- Job: hold a bundle of cables or hoses beside a robot joint, so that the bundle twists in the joint and not at its plugs.
- Datum: a flat seat, and a plane square to it against which the bundle lies.
- The seat has two M5 threads, 20 mm apart, 38 mm behind that plane.
- The bundle's centre runs about 55 mm above the seat. Bundles are 5 to 31 mm thick, those behind the plane at most 22 mm.
- Some run straight up from the seat, others across it. Some lie in front of the support and some behind it, above the threads. One part must serve all of these.
- Load: 100 N if a bundle snags, in any direction.
- Surroundings: dry purged air, or a vented bay with solvent vapour.
- 2,800 a year.

The support has to rise from a flat seat and offer a face to the bundle, so a bent angle is enough. It is laser cut from 4 mm S355, bent once at 7 mm inside radius, tumbled so that its edges don't cut the ties, and zinc plated.

The upright leg is 72 mm high and 36 mm wide. At worst a 100 N pull acts 75 mm from the screw holes. The 25 mm of foot left beside the holes has 67 mm³, so it sees about 113 MPa, well within the steel.

Four slots of 5 × 10 mm lie on a 20 mm circle round the bundle's height. A cable tie goes through an opposite pair, so one bracket holds a bundle that runs up or across, on either face.

The foot is 50 mm long with two 5.5 mm holes, 38 mm back. A 22 mm bundle behind the leg reaches only 26 mm back, which leaves the screws open to a key.

The part in CadQuery (millimetres):

```python
"""Tie bracket."""

import cadquery as cq

CLEARANCE = {3: 3.4, 4: 4.5, 5: 5.5, 6: 6.6, 8: 9, 10: 11, 12: 13.5, 16: 17.5, 20: 22}
BEND_RADIUS = 1.75  # inside a bend of steel sheet, in thicknesses

TIE_FOOT, TIE_LEG, TIE_WIDTH, TIE_SHEET = 50, 72, 36, 4
TIE_SPOTS = [(-38, -10), (-38, 10)]
TIE_HEIGHT, TIE_SLOT = 55, (5, 10, 20)  # wide, long, apart


def angle_section(leg_x, leg_y, sheet):
    """Bent sheet with its outer corner at the origin and its legs along -x and +y."""
    bend = (BEND_RADIUS + 1) * sheet
    return (
        cq.Workplane("XZ")
        .moveTo(-leg_x, 0)
        .lineTo(-bend, 0)
        .tangentArcPoint((0, bend), relative=False)
        .lineTo(0, leg_y)
        .lineTo(-sheet, leg_y)
        .lineTo(-sheet, bend)
        .tangentArcPoint((-bend, sheet), relative=False)
        .lineTo(-leg_x, sheet)
        .close()
    )


bracket = angle_section(TIE_FOOT, TIE_LEG, TIE_SHEET).extrude(TIE_WIDTH / 2, both=True)

slots = (
    cq.Workplane("YZ", origin=(0, 0, TIE_HEIGHT))
    .polarArray(TIE_SLOT[2] / 2, 0, 360, 4)
    .slot2D(TIE_SLOT[1], TIE_SLOT[0], 90)
    .extrude(-TIE_SHEET)
)
holes = (
    cq.Workplane("XY")
    .pushPoints(TIE_SPOTS)
    .circle(CLEARANCE[5] / 2)
    .extrude(TIE_SHEET)
)

result = bracket.cut(slots).cut(holes)
```
